A toy robot's white torso carries a blue panel on its chest, with one push button in it. 60,000 a year. Datum: the point where the button's axis crosses the torso's upright axis.

- The torso is round about its upright axis. Skin radius: 33.5 mm at 16 below the datum, 37.3 at 2 above, 33.5 at 21 above.
- Recess in the shell: 51.7 wide, half-round below to 20.6 below the datum, sides up to 26, arched top to 27.6. Its ledge lies 1.63 under the skin.
- Shell holes, 2.5 across: at ±22, 8 up, and ±13, 12.5 down. Their rear faces are 22.5 ahead of the upright axis.
- The button is 10.4 across and comes from behind. Its 12.6 flange must stop 34.2 ahead of the axis.
- Switch board: front face 27.6 ahead, screws of 2.3 mm at ±10.4.
- Button presses of about 2 N arrive through the board.
- No fastener may show, and the colour must not wear off.

The panel has to look like part of the torso, carry a button and its board, and show no screws. Moulded blue ABS gives colour that can't rub off and lets every mount be part of the piece.

It is a 1.6 mm shell that follows the torso's curve, with 0.1 mm of gap to the recess all round. Four 2.2 mm pegs go through the 2.5 mm holes. Their ends are formed hot into heads 4 mm across and 0.9 high, which can't pull back through.

The button's hole is 10.9 mm, so it slides with 0.25 mm a side. A ring behind the hole ends 34.2 mm ahead of the axis and stops the flange. In front, a dish about 12 mm across lets the fingertip follow the button in. Two 4.6 mm posts with 1.8 mm pilot holes carry the board, so button, stop and switch are all placed by this one piece.

The model, in CadQuery:

```python
"""Chest panel.

x to the right, y to the rear, z up. The origin lies on the torso's upright axis, 64 mm below
the datum, so that the button's axis is at z = 64.
"""

import math
import cadquery as cq

FWD = (0, -1, 0)
AFT = (0, 1, 0)
SIDES = (1, -1)
DRAFT = 0.6
LEAD_IN = 0.3
SCREW_SHORT = 6
PILOT_D = 1.8
BOSS_D = 4.6
TORSO = [(0, 22), (10, 23.5), (20.5, 29.5), (28, 38), (33.5, 48), (36.5, 58), (37.3, 66), (36.3, 76), (33.5, 85), (30, 90), (26, 92.8), (19, 95.4)]  # radius, z
PANEL_W = 51.5
PANEL_BOTTOM = 43.5
PANEL_TOP = 91.5
PANEL_CORNER = 2
PANEL_T = 1.6
PANEL_SIDE_TOP = 90  # under the chin its top edge arches down to the corners
STAKES = [(s * x, z) for x, z in ((22, 72), (13, 51.5)) for s in SIDES]
STAKE_D = 2.2
STAKE_HEAD_D = 4
STAKE_HEAD_H = 0.9
STAKE_SEAT_Y = -22.5
BUTTON_Z, BUTTON_D, BUTTON_DISH_D, BUTTON_FACE_Y, BUTTON_SEAT_Y = 64, 10.4, 13, -37.6, -34.2
CHEST_SCREW_X = 10.4
KEY_LIFT = 0.3  # a key lies on its switch this far under its stop, so that no tolerance holds a switch down
KEY_PLAY = 0.25
KEY_FLANGE_T = 1
TACT_H = 5
KEY_POST_OUT = 0.3
BOARD_T = 1.2
CHEST_POST_Y = BUTTON_SEAT_Y + KEY_LIFT + KEY_FLANGE_T + KEY_POST_OUT
CHEST_BOARD_Y = CHEST_POST_Y + TACT_H + BOARD_T


def tan(degrees):
    return math.tan(math.radians(degrees))


def peg(at, way, d, length, draft=DRAFT):
    """A round post or core pin, d across at its start; a negative draft widens it."""
    at, way = cq.Vector(*at), cq.Vector(*way)
    if not draft:
        return cq.Workplane(obj=cq.Solid.makeCylinder(d / 2, length, at, way))
    return cq.Workplane(obj=cq.Solid.makeCone(d / 2, d / 2 - length * tan(draft), length, at, way))


def pilot(at, way, depth, d=PILOT_D):
    """The hole for a tapping screw, with its lead-in."""
    return peg(at, way, d, depth).union(peg(at, way, d + 2 * LEAD_IN, LEAD_IN + 0.1, 45))


def torso(inset=0):
    """The egg-shaped torso, that far under the skin."""
    ends = [(1, 0), (-1, 0.25)]
    skin = cq.Edge.makeSpline([cq.Vector(*p) for p in TORSO], [cq.Vector(*t) for t in ends])
    points = [(0, TORSO[0][1] + inset)]
    u = 0  # the spline's parameter runs with the chords between its points
    for last, (r, z) in zip(TORSO, TORSO[1:]):
        u += math.dist(last, (r, z))
        t = skin.tangentAt(u, mode="parameter")
        points.append((r - t.y * inset, z + t.x * inset))
    return (
        cq.Workplane("XZ")
        .spline(points, tangents=ends)
        .lineTo(0, points[-1][1])
        .close()
        .revolve(360, (0, 0, 0), (0, 1, 0))
    )


def panel_field(start=-5):
    """The chest panel's U-shaped outline, drawn forward through the torso."""
    radius = PANEL_W / 2
    outline = (
        cq.Workplane("XZ", origin=(0, start, 0))
        .moveTo(radius, PANEL_BOTTOM + radius)
        .lineTo(radius, PANEL_SIDE_TOP)
        .threePointArc((0, PANEL_TOP), (-radius, PANEL_SIDE_TOP))
        .lineTo(-radius, PANEL_BOTTOM + radius)
        .threePointArc((0, PANEL_BOTTOM), (radius, PANEL_BOTTOM + radius))
        .close()
    )
    rounded = outline.val().fillet2D(PANEL_CORNER, outline.vertices(">Z").vals())
    return (
        cq.Workplane("XZ", origin=(0, start, 0))
        .add(rounded.offset2D(-0.25, "intersection")[0])
        .toPending()
        .extrude(40 + start, taper=-DRAFT)
    )


def button_hole():
    """The chest button's hole, with the dished ring round it."""
    hole = peg((0, BUTTON_SEAT_Y + 1, BUTTON_Z), FWD, BUTTON_D + 2 * KEY_PLAY, 6, -DRAFT)
    return hole.union(peg((0, BUTTON_FACE_Y + 1.4, BUTTON_Z), FWD, BUTTON_D + 0.2, 2, -math.degrees(math.atan((BUTTON_DISH_D - BUTTON_D) / 1.7))))


def chest_panel():
    """The panel with its four pegs, their heads formed."""
    inside, board_face = torso(PANEL_T / 2), CHEST_BOARD_Y - BOARD_T
    panel = torso().intersect(panel_field()).cut(torso(PANEL_T))
    panel = panel.union(peg((0, BUTTON_SEAT_Y, BUTTON_Z), FWD, BUTTON_D + 3.4, 4, -DRAFT).intersect(inside))
    for s in SIDES:
        panel = panel.union(peg((s * CHEST_SCREW_X, board_face, BUTTON_Z), FWD, BOSS_D, 10, -DRAFT).intersect(inside))
    for s in SIDES:
        panel = panel.cut(pilot((s * CHEST_SCREW_X, board_face, BUTTON_Z), FWD, SCREW_SHORT + 0.6))
    panel = panel.cut(button_hole())
    for x, z in STAKES:
        panel = panel.union(peg((x, STAKE_SEAT_Y, z), FWD, STAKE_D, 14, -DRAFT).intersect(inside))
        panel = panel.union(peg((x, STAKE_SEAT_Y, z), AFT, STAKE_HEAD_D, STAKE_HEAD_H, 0))
    return panel


result = chest_panel()
```
